- Function: a fixed conductor between the load capacitor and the coil in an RF matching network.
- Datum: the M6 threaded hole in the middle of the capacitor's front end face.
- Coil end: a flattened tube lug with a 6.6 mm hole, 32 mm to the left of the datum and 63 mm above it. Its front face is level with the capacitor's.
- The lug is flat only up to 14 mm above its hole. From there the tube swells forward to its full 10 mm.
- A thin copper link from the RF input is clamped on top of the part at the capacitor's screw.
- Duty: 40 A rms at 13.56 MHz, continuous, at about 450 V peak to earth.
- The nearest earthed wall is 39 mm to the left of the lug's hole.
- Cooling: moving air, no water.
- Batch: 300 a year.

Both faces lie in one plane, so the shortest conductor is a flat, straight strip. Its holes are √(32² + 63²) = 70.7 mm apart.

The strip is 24 mm wide with round ends. Each end reaches 12 mm past its hole: enough for an 18 mm washer under the M6 screw, and 2 mm short of where the coil's tube swells. The edge stays 27 mm from the earthed wall.

The sheet is copper, 1.5 mm thick. Current at 13.56 MHz fills only about 0.018 mm under each face, or 2 × 24 × 0.018 = 0.86 mm². Over 71 mm that is about 1.4 milliohm, and 40 A makes roughly 2 W, which the moving air can take. More thickness wouldn't lower this, but more width would.

The holes are 6.6 mm, plain clearance for M6. The strap is laser-cut, tumbled to take off the burr, and silver-plated so that its laps stay conductive.

The part in CadQuery (millimetres):

```python
"""Input strap."""

import math

import cadquery as cq

THIN = 1.5
PLATE_T = 5
CLEAR = {2: 2.4, 2.5: 2.9, 3: 3.4, 4: 4.5, 5: 5.5, 6: 6.6}
DRIVE_X = 76
LOAD_Z = 220
POST_L = 75
COIL_R = 42
COIL_LEG = 54
LUG_END = 10
COMB_T = 12
COIL_X = PLATE_T + POST_L + COMB_T / 2
COIL_Z = 327
LUG_X, LUG_REACH = COIL_X - COIL_R, COIL_LEG - LUG_END
STRAP_RIM = 12

x, y = LUG_X - DRIVE_X, COIL_Z - LUG_REACH - LOAD_Z

strap = (
    cq.Workplane("XY")
    .pushPoints([(x / 2, y / 2)])
    .slot2D(math.hypot(x, y) + 2 * STRAP_RIM, 2 * STRAP_RIM, math.degrees(math.atan2(y, x)))
    .pushPoints([(0, 0), (x, y)])
    .circle(CLEAR[6] / 2)
    .extrude(THIN)
)

result = strap
```
